A sheet cover is lowered over the moving chuck carriage of a tube laser. This is its rear wall. Sizes are in mm from the chuck's axis, looking along it.

- The cover's folded shell is 950 wide, from 140 below to 170 above, with 35 mm bevels at the upper corners. The wall closes its end.
- A rotary air union, 70 across, sticks out 70 mm past the wall on the axis. Four hoses pass beside it, 85 to one side and 100 to 130 below.
- A box 240 wide, from 140 below to 90 above, goes on the outside over union and hoses.
- Carriage plate: top at 155.5 below. Blocks on it have M6 threads at ±215, 145.5 below.
- At the end of travel the wall runs over fixed guards that start 298 from the middle and rise to 150 below.
- 60 a year, in white like the rest.

The wall has to come down past a union that is already in place, so its opening must be open at the bottom. It is 190 mm wide, which takes union and hoses, and stops 75 mm above the axis. That leaves 25 mm of sheet inside the box's sides and 15 mm below its top for the weld.

The rest follows the shell's outline, so the edges meet for a corner weld. Below the shell two tabs reach down to 1 mm above the carriage plate. They carry the 6.6 mm holes for the M6 screws, which stay reachable from outside. The tabs end 296 mm from the middle, 2 mm short of the fixed guards. Further out the lower edge stays at 140 mm below the axis and passes 10 mm over them.

It is 2 mm DC01, laser cut flat with no bends, since shell and box stiffen it once welded. Powder coating follows on the whole cover.

CAD program (FreeCAD, mm):

```python
"""Hood back.

x runs outward through the sheet from its inner face, y across from the middle, and z up from the floor: the chuck's axis is at y = 0, z = 840.
"""

import FreeCAD as App
import Part
from FreeCAD import Vector

CLEAR = {3: 3.4, 4: 4.5, 5: 5.5, 6: 6.6, 8: 9, 10: 11, 12: 13.5, 16: 17.5}
SHEET = 2
BED_TOP = 608
SEAT_T = 12
SEAT_TOP = BED_TOP + SEAT_T
GUIDES = {  # rail: width, height, screw, hole pitch, counterbore depth; block: width, length, height, hole spacing along and across, screw
    30: (28, 26, 8, 80, 12, 60, 97, 45, 40, 40, 8),
    20: (20, 17.5, 5, 60, 8.5, 44, 77, 30, 36, 32, 5),
    "20 long": (20, 17.5, 5, 60, 8.5, 44, 98, 30, 50, 32, 5),
}
COVER_EDGE = 440
GUARD_Y = 300
CARRIAGE_T = 19.5
CARRIAGE_Z = SEAT_TOP + GUIDES[30][7]
CARRIAGE_TOP = CARRIAGE_Z + CARRIAGE_T
HOOD_HALF = 475
HOOD_Z = (700, 1010)
HOOD_BEVEL = 35
END_BOX, END_BOX_Z = (100, 240), (700, 930)
CLEAT = 20
CLEAT_Y = 215


def both(half, middle=0):
    return (middle - half, middle + half)


def block(xs, ys, zs):
    size = [max(span) - min(span) for span in (xs, ys, zs)]
    return Part.makeBox(*size, Vector(min(xs), min(ys), min(zs)))


def hood_line():
    (low, top), half = HOOD_Z, HOOD_HALF
    return [(half, low), (half, top - HOOD_BEVEL), (half - HOOD_BEVEL, top), (HOOD_BEVEL - half, top), (-half, top - HOOD_BEVEL), (-half, low)]


def hood_screws():
    return [(y, CARRIAGE_TOP + CLEAT / 2) for y in both(CLEAT_Y)]


def hood_wall():
    skirt, low = COVER_EDGE - 6, CARRIAGE_TOP + 1
    corners = [*hood_line(), (-skirt, HOOD_Z[0]), (-skirt, low), (skirt, low), (skirt, HOOD_Z[0])]
    points = [Vector(0, y, z) for y, z in corners]
    wall = Part.Face(Part.makePolygon(points + points[:1])).extrude(Vector(SHEET, 0, 0))
    holes = [Part.makeCylinder(CLEAR[6] / 2, SHEET, Vector(0, y, z), Vector(1, 0, 0)) for y, z in hood_screws()]
    return wall.cut(holes)


def make_hood_back():
    part = hood_wall()
    for side in (-1, 1):  # over the rail end guards
        part = part.cut(block((0, SHEET), (side * (GUARD_Y - 4), side * COVER_EDGE), (CARRIAGE_Z, HOOD_Z[0])))
    window = block((0, SHEET), both(END_BOX[1] / 2 - 25), (CARRIAGE_Z - 20, END_BOX_Z[1] - 15))
    window = window.makeFillet(15, [e for e in window.Edges if e.Length < SHEET + 0.01])
    return part.cut(window).removeSplitter()


result = make_hood_back()
Part.show(result)
```
